The control cabinet of a workshop cart has two doors, and this is the right one; 60 a year. Seen from the front, x starts at the opening's middle and z at the floor. Its half of the opening ends at x 231 and runs from z 251 to 503. It turns on two pins, 5.5 in diameter, at x 219 and 11 behind the cabinet's face. Foam all round, its free face 30 mm minus a 2.5 mm squeeze behind the cabinet's face, must keep out dust and splashes. The door carries a quarter-turn lock with a 22 mm body and two flats 19.8 apart at x 42, z 422, a 22 mm stop switch at x 146, z 426, and a snap-in meter of 46 x 26 at x 146, z 368. A square tube, 20 x 20 with a 2 mm wall and 214 long, is welded across the back of the door's face at z 290 and keeps the door from twisting off the foam.

The foam wants a continuous narrow edge, so the door is a pan: a 228 x 248 face with all four sides folded back 30 mm. Their edges press 2.5 mm into the foam. I laser cut and fold it from 2 mm DC01, which bends cleanly and takes powder coat; the corners are welded shut so that no water gets past them.

The size leaves 2 mm to the opening at the side, top and bottom, and 1 mm to the middle line, beyond which the other door begins.

The folded top and bottom also hold the pivots, in 6 mm holes, so no separate hinge is needed. But these holes lie ahead of the foam and open into the pan; left open, they let water and dust in round each pin, through a ring 0.25 mm wide. So a blind steel cap covers each hole inside the pan, 12 mm across and 6 high with a bore of 8 and 4 deep, glued on all round with epoxy after coating. The pins reach at most 2.2 mm past the sheet, which leaves 1.8 mm to the cap's end. The caps are filled with grease, or the upper one would hold water. The square tube is a piece of its own and isn't in this model. The lock's hole is a double D, 22.5 across and 20.2 over the flats. It stops the body from turning when the handle is forced. The stop switch gets a 22.3 mm hole, and the meter a plain window in which its spring arms catch.

CAD program (CadQuery, mm):

```python
"""Right door."""

import cadquery as cq

SIDES = (-1, 1)  # lower and upper, or left and right
cab_t = 2
door_w, door_z, door_top, door_gap, door_d = 228, 253, 501, 2, 30
door_mid = (door_z + door_top) / 2
pivot_in = 10
pivot_back = 11
dog_d = 5.5
cap_d, cap_h, cap_bore, cap_depth = 12, 6, 8, 4  # the blind caps over the pivot holes
pivot_x = door_gap / 2 + door_w - pivot_in
button_hole = 22.3
lock_cut = (22.5, 20.2)
lock_at, stop_at, meter_at, meter_cut = (42, 422), (146, 426), (146, 368), (46, 26)

middle, bend, door_h = (door_gap + door_w) / 2, 2 * cab_t, door_top - door_z
ear = door_d - bend - 1


def block(w, d, h, bends, r):
    """A block reaching forward by d from the back of the door, its front edges along bends rounded."""
    return (
        cq.Workplane("XY")
        .box(w, d, h)
        .edges(f"<Y and {bends}")
        .fillet(r)
        .translate((middle, door_d - d / 2, door_mid))
    )


# the sheet folded back at top and bottom, and at left and right
inner_w, inner_d, inner_h = door_w - 2 * cab_t, door_d - cab_t, door_h - 2 * cab_t
flat_w, flat_h = door_w - 2 * bend, door_h - 2 * bend
leaf = block(flat_w, door_d, door_h, "|X", bend).cut(block(flat_w, inner_d, inner_h, "|X", cab_t))
leaf = leaf.union(
    block(door_w, door_d, flat_h, "|Z", bend).cut(block(inner_w, inner_d, flat_h, "|Z", cab_t))
)

# the flanges run on into the corners
flange_y = door_d - ear / 2
for s in SIDES:
    leaf = leaf.union(
        cq.Workplane("XY")
        .box(door_w, ear, cab_t)
        .translate((middle, flange_y, door_mid + s * (door_h - cab_t) / 2))
    )
    leaf = leaf.union(
        cq.Workplane("XY")
        .box(cab_t, ear, door_h - bend - 1.2)
        .translate((middle + s * (door_w - cab_t) / 2, flange_y, door_mid))
    )

leaf = leaf.cut(
    cq.Workplane("XY", origin=(pivot_x, pivot_back, door_z))
    .circle(dog_d / 2 + 0.25)
    .extrude(door_h)
)

for s in SIDES:  # the caps are glued on inside the pan, after coating
    seat = cq.Workplane("XY", origin=(pivot_x, pivot_back, door_mid + s * (door_h / 2 - cab_t)))
    leaf = leaf.union(seat.circle(cap_d / 2).extrude(-s * cap_h))
    leaf = leaf.cut(seat.circle(cap_bore / 2).extrude(-s * cap_depth))

lock = (
    cq.Workplane("XZ")
    .center(*lock_at)
    .circle(lock_cut[0] / 2)
    .extrude(-cab_t)
    .intersect(
        cq.Workplane("XZ").center(*lock_at).rect(lock_cut[1], 2 * lock_cut[0]).extrude(-cab_t)
    )
)
button = cq.Workplane("XZ").center(*stop_at).circle(button_hole / 2).extrude(-cab_t)
window = cq.Workplane("XZ").center(*meter_at).rect(*meter_cut).extrude(-cab_t)

result = leaf.cut(lock).cut(button).cut(window)
```
